This wall closes the gear end of a blood-smear stainer. Depths run from the body's rear edge, heights from the bench.

- Three PVC cross walls enter it with tongues 4.9 mm long, 16 to 128 mm high, at depths 6 to 14, 93 to 103 and 179 to 194 mm.
- A 5 mm PVC cheek lies flush with its inner face, above 134 mm, back from depth 246 mm.
- Gears and pins reach 12.8 mm past the inner face, at depths 215 to 353 mm and heights 51 to 142 mm. They rise in from below on an 8 mm plate, with 3.5 x 19 mm screws at depth/height 205/40, 205/120, 361/102 and 361/140 mm.
- The 3 mm floor, top at 16 mm, reaches 13.7 mm past the inner face. One such screw enters 6 mm out, at depth 363 mm.
- Carrying the machine puts 67 N on it.
- Stain splashes it.
- 400 a year.

The gears set the thickness. They and their pins need 12.8 mm, so I cut a room 14 mm deep into 18 mm plate and keep a 4 mm skin outside. The room runs out through the bottom edge, because the gears stand proud of their plate and could not rise past a closed one.

The plate is PVC, so solvent cement joins it to the PVC walls and cheek. It is milled: 400 a year would not carry a mould for a wall 372 mm long.

Each groove is 5 mm deep and 0.2 mm wider than its tongue, which leaves room for cement. The flanks give 3 x 2 x 112 x 4.9 = 3300 mm², so 67 N is only 0.02 MPa. The cheek has a 5 mm rebate and ends flush.

A step 3 mm high and 14 mm deep takes the floor and hides its edge. The gear plate's pilots are 13 mm deep, for screws that enter 11 mm.

CAD program (CadQuery, mm):

```python
"""Drive side. Side wall with its inner face on x = 0; hand = -1 lays its thickness toward -x. y is the depth, z the height."""

import cadquery as cq

INNER, SIDE_T, DEPTH = 217, 18, 372
BASE_Z, FLOOR_Z, SIDE_Z, TOP_Z = 13, 16, 156, 190
CHEEK_T, CHEEK_Z, CHEEK_Y = 5, 134, 246
CEMENT = 0.1
HOLLOW, GEAR_ROOM = 14, (213, 355, 146.5)  # room for the gears in the drive side
REAR_Y = 2
REAR_T = 12
REAR_RABBET = 4
WELL_Y, WELL_T = 93, 10
BULK_Y = 182
BULK_T = 12
BULK_LEDGE = 3
BAY_Y, BAY_END, BULK_FACE = WELL_Y + WELL_T, BULK_Y - BULK_LEDGE, BULK_Y + BULK_T
SIDE_SCREW = (223, 363)
PILOT = {2.9: 2.3, 3.5: 2.8, 4.2: 3.3}  # for tapping screws
PLATE_SCREWS = [(205, 40), (205, 120), (361, 102), (361, 140)]


def block(x0, x1, y0, y1, z0, z1):
    return (
        cq.Workplane("XY", origin=(min(x0, x1), min(y0, y1), min(z0, z1)))
        .box(abs(x1 - x0), abs(y1 - y0), abs(z1 - z0), centered=False)
    )


hand = -1

side = block(0, hand * SIDE_T, 0, DEPTH, BASE_Z, SIDE_Z)

side = side.cut(block(0, hand * CHEEK_T, -10, CHEEK_Y, CHEEK_Z, TOP_Z).edges("|X").fillet(4))
for y0, y1 in ((REAR_Y + REAR_RABBET, REAR_Y + REAR_T), (WELL_Y, BAY_Y), (BAY_END, BULK_FACE)):
    side = side.cut(block(0, hand * CHEEK_T, y0 - CEMENT, y1 + CEMENT, 0, SIDE_Z))

side = side.cut(block(0, hand * HOLLOW, 0, DEPTH, 0, FLOOR_Z))
side = side.cut(block(0, hand * HOLLOW, *GEAR_ROOM[:2], 0, GEAR_ROOM[2]).edges("|X").fillet(8))

plate_pilots = cq.Workplane("YZ").pushPoints(PLATE_SCREWS).circle(PILOT[3.5] / 2).extrude(hand * 13)
side_pilot = (
    cq.Workplane("XY", origin=(hand * (SIDE_SCREW[0] - INNER), SIDE_SCREW[1], FLOOR_Z))
    .circle(PILOT[3.5] / 2)
    .extrude(18)
)

result = side.cut(plate_pilots).cut(side_pilot)
```
